A 2 kg model catamaran is displayed and worked on while it stands on a table. Two upright cross-plates, 283 mm apart, carry it under the tunnel between its hulls.

- Each hull has a ledge on its tunnel side. The ledge's underside is level, 12.1 mm above the keels, and lies from about 58 to 65 mm out from the centre line. The hull's wall drops from its outer edge.
- Between the ledges, a bulge in the tunnel roof comes down to 13.4 mm above the keels.
- The boat's fin reaches 28 mm below the keels, or 31 mm at full trim, and must clear the table by at least 15 mm.
- Two 10 mm round rods join the plates, 48 mm each side of the centre and 20 mm above the table.
- Allow 17 N on the more heavily loaded plate. The boat comes off the water dripping.
- Quantity: 3,000 a year.

The fin decides the height. I set the keels 48 mm above the table, which leaves 17 mm under the fin's tip at full trim. Adding the ledges' 12.1 mm makes the plate 60.1 mm tall.

A flat outline with two round holes is quick to laser-cut from 6 mm plywood. Paint protects it from drips.

The plate is 126 mm wide. Its top corners reach 63 mm out, under the ledges, and stop about 2 mm short of the hulls' walls, so the boat drops on easily but can slide only about 2 mm sideways. The top edge is straight and passes 1.3 mm below the bulge, so only the ledges carry load.

An arch 92 mm wide and 10 mm high is cut from the bottom edge. It leaves two feet, each 17 mm wide, directly below the ledges. The load runs straight down, and the plate does not rock on a bump between the feet. The rods' holes are 10.1 mm, a close fit for glue.

The model, in FreeCAD:

```python
"""Stand plate."""

import FreeCAD as App
import Part
from FreeCAD import Vector

KEEL_HEIGHT = 48                      # keels above the floor, on the stand
SKIN = 1.1                            # wall of the formed shells
LEDGE_Z = 13.2
STAND_PLATE = 6
STAND_HALF_WIDTH = 63
STAND_FOOT, STAND_ARCH = 17, 10
STAND_ROD_D, STAND_ROD_Y, STAND_ROD_Z = 10, 48, 20

plate = Part.makeBox(2 * STAND_HALF_WIDTH, KEEL_HEIGHT + LEDGE_Z - SKIN, STAND_PLATE,
                     Vector(-STAND_HALF_WIDTH, 0, 0))

arch_half_width = STAND_HALF_WIDTH - STAND_FOOT
arch = Part.makeBox(2 * arch_half_width, 2 * STAND_ARCH, STAND_PLATE,
                    Vector(-arch_half_width, -STAND_ARCH, 0))
arch = arch.makeFillet(1, [e for e in arch.Edges if e.BoundBox.ZLength > STAND_PLATE / 2])

rods = [Part.makeCylinder(STAND_ROD_D / 2 + 0.05, STAND_PLATE, Vector(x, STAND_ROD_Z, 0))
        for x in (STAND_ROD_Y, -STAND_ROD_Y)]

plate = plate.cut(arch)
for rod in rods:
    plate = plate.cut(rod)

result = plate
Part.show(result)
```
